A small motor drives an acetal wheel through this piece, in the disc drive of a window robot.

Datum: the point on the motor's shaft opposite the wheel's axis.
- Shaft: steel, 2.5 mm, 12,600 rpm, 12 mN m rated, both ways.
- Wheel: 57 teeth, normal module 0.6, 20°, right-hand helix of 12°, 6 mm wide. Its axis crosses the shaft's at 90°, 20.42 mm away. The ratio is 28.5.
- Motor: the end of its boss lies 16.5 mm to one side.
- Ball bearing: its face lies 10.5 mm to the other side. Only the inner ring, 4.2 mm across, may be touched. It takes the thrust of 13 N.
- The passage round the shaft is 7.8 mm wide, but a lip narrows it to 5.4 mm over the last 1.8 mm before the bearing.

Greased for life. Two per robot, 120,000 a year.

A ratio of 28.5 on 57 teeth means two starts. With the wheel's 12° helix and crossed axes, the pitch diameter follows: 2 x 0.6 / sin 12° = 5.77 mm. That suits a 2.5 mm shaft, since 0.9 mm of metal remains between bore and thread root.

I turn it from brass, which cuts cleanly and runs well against greased acetal. The thread is cut while the blank is still solid, and the bore follows in the same chucking, so the two stay concentric at 12,600 rpm. The bore of 2.48 mm presses on the shaft.

The thread is 11 mm long, nearly six tooth pitches. A 5 mm neck carries on from it to the bearing. At 4.1 mm across, the neck touches the inner ring only. One thread end is bevelled.

CAD program (build123d, mm):

```python
"""Worm. Right hand; a groove crosses +x at the middle of its thread. The neck bears on the bearing's inner ring."""

from math import pi, radians, sin, tan
from build123d import *

DRAFT = 0.7
CUT = Mode.SUBTRACT
WORM_M = 0.6
WORM_STARTS = 2
HELIX = 12
WORM_D = WORM_STARTS * WORM_M / sin(radians(HELIX))
WORM_LEAD, WORM_LENGTH, WORM_NECK, WORM_NECK_D = pi * WORM_D * tan(radians(HELIX)), 11, 5, 4.1
WORM_TIP_R, WORM_ROOT_R, WORM_ROOT_W, WORM_BORE = WORM_D / 2 + WORM_M, WORM_D / 2 - 1.25 * WORM_M, 0.4, 2.48


def outline(corners, plane=Plane.XY):
    """A closed sketch through (u, v) or (u, v, corner radius)."""
    with BuildSketch(plane) as sketch:
        with BuildLine():
            Polyline(*[c[:2] for c in corners], close=True)
        make_face()
        for u, v, radius in (c for c in corners if len(c) == 3):
            fillet(sketch.vertices().sort_by_distance((u, v, 0))[0], radius)
    return sketch.sketch


def turned(corners):
    """A section (r, z) revolved about z."""
    with BuildPart() as part:
        revolve(outline(corners, Plane.XZ), Axis.Z)
    return part.part


def pin(d, z0, z1, draft=DRAFT):
    """A boss or core pin, d across at z0, that narrows toward z1."""
    return turned([(0, z0), (d / 2, z0), (d / 2 - abs(z1 - z0) * tan(radians(draft)), z1), (0, z1)])


out = WORM_TIP_R + 0.1
half = WORM_ROOT_W / 2 + (out - WORM_ROOT_R) * tan(radians(20))
section = outline([(WORM_ROOT_R, -WORM_ROOT_W / 2), (out, -half), (out, half), (WORM_ROOT_R, WORM_ROOT_W / 2)], Plane.XZ)
groove = Solid.sweep(section.face(), Wire([Edge.make_helix(WORM_LEAD, WORM_LEAD, WORM_D / 2)]), is_frenet=True)
end = WORM_LENGTH / 2
with BuildPart() as worm:
    revolve(outline([(0, -end), (WORM_TIP_R, -end), (WORM_TIP_R, end - 0.5), (WORM_TIP_R - 0.5, end), (WORM_NECK_D / 2, end),
                     (WORM_NECK_D / 2, end + WORM_NECK), (0, end + WORM_NECK)], Plane.XZ).rotate(Axis.Z, 100), Axis.Z)
    for start in range(WORM_STARTS):
        for turn in range(-2, 2):
            add(groove.moved(Location((0, 0, turn * WORM_LEAD), start * 360 / WORM_STARTS)), mode=CUT)
    add(pin(WORM_BORE, -end, end + WORM_NECK, 0), mode=CUT)

result = worm.part
```
